The moving part of a 50 mm vacuum shut-off valve is wanted. Heights are from the flat seat it closes on.

- It moves in a 68 mm bore and seals round a 50 mm opening with a 52 x 3 mm O-ring. A coned washer, 48.4 mm at its root, 52.8 mm at its rim and 2.2 mm thick, keeps the ring in place, held by one M4 screw.
- A steel bellows, 48 mm outside and 34 mm inside, is welded on at height 16.
- Inside the bellows a spring, 30.5 mm outside and 23.5 mm inside, presses down with 260 to 400 N.
- An air cylinder's rod, with an M10 thread 16 mm deep, ends at height 75 and pulls with up to 790 N. It must be tightened without twisting the bellows.
- Process gas below and around; 12 a year.

It must weld to the bellows and resist the gas, so it is one piece of 304, turned from bar; two flats are milled afterwards.

The disc is 65 mm across and 8 mm thick, 1.5 mm clear of the bore all round. Its underside has a recess 58.2 mm wide and 2.3 mm deep. With the coned washer this makes a groove that is narrower at its mouth, so the O-ring stays in when the valve lifts. The ring stands 0.7 mm proud and is squeezed 23%. The M4 thread in the middle is blind, so nothing leaks through.

Above the disc, a 56 mm hub has flats 50 mm apart. A spanner there takes the torque when the rod is screwed on. A 48 mm lip, 2 mm high, matches the bellows for its weld. The 22 mm stem guides the spring and ends in an M10 stud 15 mm long.

CAD program (OpenSCAD, mm):

```openscad
// Poppet.

$fn = 96;
eps = 0.01;

VALVE_TOP = 60;
SEAT_Z = -28;
VALVE_LIFT = 23;
POPPET_D = 65;
POPPET_T = 8;
STEM_D = 22;
POPPET_HUB = [56, 50, 6];  // the hub's diameter, spanner flats and height
WELD_LIP = 2;  // on the hub, the lip to which the bellows is welded
POPPET_TOP = POPPET_T + POPPET_HUB[2] + WELD_LIP;
SEAT_RECESS = [58.2, 2.3];
STEM_STUD = [10, 15];
STUD_RELIEF = [7.7, 4];  // root diameter and length
STUD_L = 8;
BONNET_T = 18;
BELLOWS = [48, 34];
ROD_OUT = 8;
STEM_TOP = VALVE_TOP + BONNET_T - ROD_OUT - VALVE_LIFT;

top = STEM_TOP - SEAT_Z;
recess = SEAT_RECESS[0];
floor_z = SEAT_RECESS[1];
hub = POPPET_HUB[0];
flats = POPPET_HUB[1];
high = POPPET_HUB[2];

// Revolves an outline of [diameter, z] about z.
module turned(profile) {
    rotate_extrude()
        polygon([for (p = profile) [p[0] / 2, p[1]]]);
}

// Runs up z from its shoulder, with a DIN 76 relief and a chamfer.
module threaded_stud(d, long, root, relief) {
    turned([[0, 0], [root, 0], [root, relief], [d, relief],
            [d, long - (d - root) / 2], [root, long], [0, long]]);
}

difference() {
    union() {
        turned([[0, floor_z], [recess, floor_z], [recess, 0], [POPPET_D, 0],
                [POPPET_D, POPPET_T - 1], [POPPET_D - 2, POPPET_T],
                [BELLOWS[0], POPPET_T], [BELLOWS[0], POPPET_TOP],
                [STEM_D, POPPET_TOP], [STEM_D, top], [0, top]]);

        translate([0, 0, POPPET_T])
            linear_extrude(high)
                intersection() {
                    circle(d = hub);
                    square([flats, POPPET_D], center = true);
                }

        translate([0, 0, top])
            threaded_stud(STEM_STUD[0], STEM_STUD[1], STUD_RELIEF[0], STUD_RELIEF[1]);
    }

    translate([0, 0, floor_z - eps])
        cylinder(d = 4, h = STUD_L + eps);
}
```
